Toothed bar for a hand-held dispenser: a pawl steps it down, and a slider pulls it up again. Datum: its front guide face, y = 0, backwards positive, and the axis of the carriage's screw, z = 0, with the bar fully raised.

Its guides form a channel 13.3 mm wide and 2.1 mm deep, open at the back over a width of 10 mm. Behind that, rotating parts begin at y = 4.2.

The pawl is 3 mm wide, and its tip reaches forwards to y = 3.05. Every stroke ends at z = 17. It must feed the bar by 1, 2, 3, 4 or 5 mm, over 49 mm in all, with up to 50 N.

The carriage sits against the back at y = 2.9, in a recess 9.3 mm wide, and the bar's foot stands on the recess's floor at z = -5. An M2.5 screw enters 2.6 mm from there. Two grooved pins, Ø2, at x = ±3 and z = 63.5 carry the slider in front, also with 50 N. 20,000 a year.

Tooth contact decides the material. The pawl overlaps a tooth by 0.55 mm on a width of 3 mm, so 50 N gives 30 MPa at every hard stroke. I use 17-4PH stainless steel. Metal injection moulding forms all the teeth at once. The bar stays as sintered, to keep its pitch, and its holes are drilled and the thread tapped afterwards in a jig.

The section is a flange of 13 × 1.8 mm that runs in the guides, with a 9 mm wide rib behind it. The rib brings the thickness to 2.9 mm, enough for the screw's 2.6 mm.

The teeth have a pitch of 1 mm and are 0.7 mm deep, with flat upper faces for the pawl and sloping undersides. Their crests stay 0.6 mm clear of the rotating parts. There are 49 working teeth and a spare one at the bottom, which the pawl meets if the bar stands too high.

The pin holes lie 0.5 mm outside the pawl's track.

The part in build123d (millimetres):

```python
"""Rack. Its origin lies at the foot of its front face, 5 mm below the axis of the carriage's screw.

RACK_Z, STROKE_END, PIN_Z and PIVOT_Z count from a level 84 mm below that axis, with the bar fully raised.
"""

from build123d import *

PITCH, TEETH, TOOTH_DEPTH = 1, 49, 0.7
RACK_Z = 79
RACK_L = 78
RACK_W = 13
RACK_T = 1.8
RIB_W, RIB_T, RACK_THREAD = 9, 2.9, 2.5
STROKE_END = 101  # where the pawl leaves the tooth that it drove
PIN_D = 2
PIN_X = 3
PIN_Z = 147.5
PIVOT_Z = 78.5
BRAKE_Z = 5.5
drilled = True

with BuildPart() as rack:
    Box(RACK_W, RACK_T, RACK_L, align=(Align.CENTER, Align.MIN, Align.MIN))
    with BuildSketch(Plane.YZ):  # the spare lowest tooth meets the pawl if the rack stands too high
        tooth = [(RIB_T + TOOTH_DEPTH, -PITCH / 4), (RIB_T + TOOTH_DEPTH, 0), (RIB_T, 0)]
        teeth = [(y, z + STROKE_END - RACK_Z + (i + 1) * PITCH) for i in range(-1, TEETH) for y, z in tooth]
        Polygon((0, 0), (RIB_T, 0), (RIB_T, STROKE_END - RACK_Z - PITCH), *teeth, (RIB_T, RACK_L), (0, RACK_L))
    extrude(amount=RIB_W / 2, both=True)
    if drilled:
        with BuildSketch(Plane.XZ):
            with Locations((-PIN_X, PIN_Z - RACK_Z), (PIN_X, PIN_Z - RACK_Z)):
                Circle(PIN_D / 2)
            with Locations((0, PIVOT_Z + BRAKE_Z - RACK_Z)):
                Circle(RACK_THREAD / 2)  # M2.5
        extrude(amount=-RIB_T - TOOTH_DEPTH, mode=Mode.SUBTRACT)

result = rack.part
```
